The motor of a toy buggy lies at right angles to the rear axle, and their axes cross. This gear on the axle must turn 3,000 rpm into 500. Distances run along the axle, leftward from the crossing.

- Pinion: nylon, 8 teeth, module 0.5, 20 degrees, profile shift +0.4, tip diameter 5.3 mm, root 3.0 mm. It spans 10.7 to 14.9 mm from the axle's axis.
- Axle: 2 mm, with a knurled seat 2.4 mm in diameter from 1.9 to 7.9 mm. A flange of 3.2 mm fills 1.1 to 1.9 mm. The gear goes on from the left.
- Case: fixed half sleeves, open below, 5.6 mm outside and 2.8 mm inside, end at 0.8 and 9.2 mm. They take the thrust; leave 0.1 mm at each.

Torque is 2 mN m running and 6 stalled, dry. The floor is 23 mm below the axle; stay 7 mm clear of it. 50,000 a year.

Six to one on 8 teeth means 48, cut on the face of a disc. Acetal runs dry against the nylon pinion. At stall the teeth carry 6 / 12.35 = 0.5 N, so they can be short: 1.3 mm, between radii of 11.7 and 13 mm. Their section follows the pinion's involute at three radii, because a face tooth changes shape with its radius. Tips and roots clear the pinion by 0.2 and 0.25 mm.

The disc is 26.4 mm across and 1.2 mm thick, which leaves almost 10 mm to the floor.

The bore of 2.38 mm is pressed on the knurled seat until the flange stops it. The flange sits in a well 1 mm deep, below the end face, so the gear's own plastic bears on the sleeve. Boss, disc and hub together are 8.2 mm long, which leaves 0.1 mm at each sleeve.

The toothed ring round the hub has the toy trade's compound form and runs idle here.

The part in FreeCAD (millimetres):

```python
"""Crown gear. About z, which points right along the axle, with the pinion's axis at z = 0 and the teeth facing it. It has the form of the toy trade's compound crown gear, whose spur hub runs idle in a one-stage drive."""

import math
import FreeCAD as App
import Part
from FreeCAD import Vector

THIN_WALL = 1.2
DRAFT = 1
ROOM = 0.3
PRESS = 0.02
LEAD_IN = 0.3
MODULE, PRESSURE, DEDENDUM, BACKLASH = 0.5, 20, 1.25, 0.1
PINION_TEETH = 8
PINION_SHIFT = 0.4
CROWN_TEETH, CROWN_IN_R, CROWN_OUT_R, CROWN_TIP, CROWN_ROOT, CROWN_BACKLASH = 48, 11.7, 13, 1.7, 2.9, 0.2  # tip and root: from the pinion's axis
CROWN_D, CROWN_HUB_D, CROWN_HUB_L, CROWN_BOSS_D, CROWN_BOSS_L, HUB_TEETH, HUB_MODULE, HUB_WELL_D = 26.4, 4.2, 5, 5.4, 2, 14, 0.7, 6.2
CROWN_ENDS = (-CROWN_ROOT - THIN_WALL - CROWN_HUB_L, CROWN_BOSS_L - CROWN_ROOT)
SEAT_D = 2.4
FLANGE_D = 3.2
FLANGE_WELL = 1
SEAT_END = CROWN_ENDS[1] - FLANGE_WELL
UP, DOWN = Vector(0, 0, 1), Vector(0, 0, -1)


def level(z):
    return Vector(0, 0, z)


def outline(points):
    """A flat face with straight sides."""
    return Part.Face(Part.makePolygon([*points, points[0]]))


def polar(radius, angle):
    return Vector(radius * math.cos(angle), radius * math.sin(angle), 0)


def half_tooth(teeth, module, radius, shift=0):
    """Half the angle that an involute tooth covers at a radius."""
    involute = lambda a: math.tan(a) - a
    pitch, pressure = module * teeth / 2, math.radians(PRESSURE)
    thickness = module * (math.pi / 2 + 2 * shift * math.tan(pressure)) - BACKLASH / 2
    return thickness / (2 * pitch) + involute(pressure) - involute(math.acos(min(pitch * math.cos(pressure) / radius, 1)))


def gear(teeth, module):
    """The outline of a spur gear with a tooth on +x."""
    pitch = module * teeth / 2
    tip, root = pitch + module, pitch - module * DEDENDUM
    start = max(root, pitch * math.cos(math.radians(PRESSURE)))
    radii = (start, (start + tip) / 2, tip)
    edges = []
    for k in range(teeth):
        flank = lambda side, n=k: [polar(r, 2 * math.pi * n / teeth + side * half_tooth(teeth, module, r)) for r in radii]
        rising, falling, following = flank(-1), flank(1), flank(-1, k + 1)
        edges.append(Part.Arc(*rising).toShape())
        edges.append(Part.makeLine(rising[-1], falling[-1]))
        edges.append(Part.Arc(*falling[::-1]).toShape())
        feet = [p * (root / start) for p in (falling[0], following[0])] if start > root else []
        path = [falling[0], *feet, following[0]]
        edges += [Part.makeLine(a, b) for a, b in zip(path, path[1:])]
    return Part.Face(Part.Wire(edges))


def lead_in(diameter, z, size=LEAD_IN):
    """The chamfer at the mouth of a hole that runs from z downward."""
    return Part.makeCone(diameter / 2, diameter / 2 + size, size, level(z - size))


def crown_tooth(radius):
    """The corners of a face-gear tooth's section at a radius: the rack that is conjugate to the pinion there."""
    rolling = radius * PINION_TEETH / CROWN_TEETH
    slope = math.tan(math.acos(MODULE * PINION_TEETH / 2 * math.cos(math.radians(PRESSURE)) / rolling))
    half = math.pi * radius / CROWN_TEETH - rolling * half_tooth(PINION_TEETH, MODULE, rolling, PINION_SHIFT) - CROWN_BACKLASH / 2
    flank = [(half + (depth - rolling) * slope, -depth) for depth in (CROWN_ROOT, CROWN_TIP)]
    return [Vector(radius, y, z) for y, z in flank + [(-y, z) for y, z in flank[::-1]]]


back = -CROWN_ROOT - THIN_WALL

sections = [crown_tooth(r) for r in (CROWN_IN_R, (CROWN_IN_R + CROWN_OUT_R) / 2, CROWN_OUT_R)]
faces = [outline(sections[0]), outline(sections[-1])]
# Root and tip
for a, b in ((0, 3), (1, 2)):
    faces.append(outline([s[a] for s in sections] + [s[b] for s in sections[::-1]]))
# Flanks
for near, far in zip(sections, sections[1:]):
    for a, b in ((0, 1), (2, 3)):
        faces += Part.makeRuledSurface(Part.makeLine(near[a], near[b]), Part.makeLine(far[a], far[b])).Faces
tooth = Part.makeSolid(Part.makeShell(faces))
if tooth.Volume < 0:
    tooth.reverse()

crown = Part.makeCylinder(CROWN_D / 2, THIN_WALL, level(back))
teeth = [tooth.rotated(Vector(0, 0, 0), UP, (k + 0.5) * 360 / CROWN_TEETH) for k in range(CROWN_TEETH)]
spur = gear(HUB_TEETH, HUB_MODULE).translated(level(back)).extrude(level(-CROWN_HUB_L))
spur = spur.cut(Part.makeCylinder(HUB_WELL_D / 2, CROWN_HUB_L, level(back), DOWN))
hub_end_r = CROWN_HUB_D / 2 - CROWN_HUB_L * math.tan(math.radians(DRAFT))
hub = Part.makeCone(CROWN_HUB_D / 2, hub_end_r, CROWN_HUB_L, level(back), DOWN)
boss = Part.makeCylinder(CROWN_BOSS_D / 2, CROWN_BOSS_L, level(-CROWN_ROOT))
crown = crown.multiFuse([*teeth, spur, hub, boss]).removeSplitter()

# The axle's flange stops in a well, below the face that bears on the sleeve
crown = crown.cut(Part.makeCylinder((SEAT_D - PRESS) / 2, CROWN_ENDS[1] - CROWN_ENDS[0] + 2, level(CROWN_ENDS[0] - 1)))
crown = crown.cut(Part.makeCylinder((FLANGE_D + ROOM) / 2, FLANGE_WELL + 1, level(SEAT_END)))
crown = crown.cut(lead_in(SEAT_D - PRESS, SEAT_END))

result = crown
Part.show(result)
```
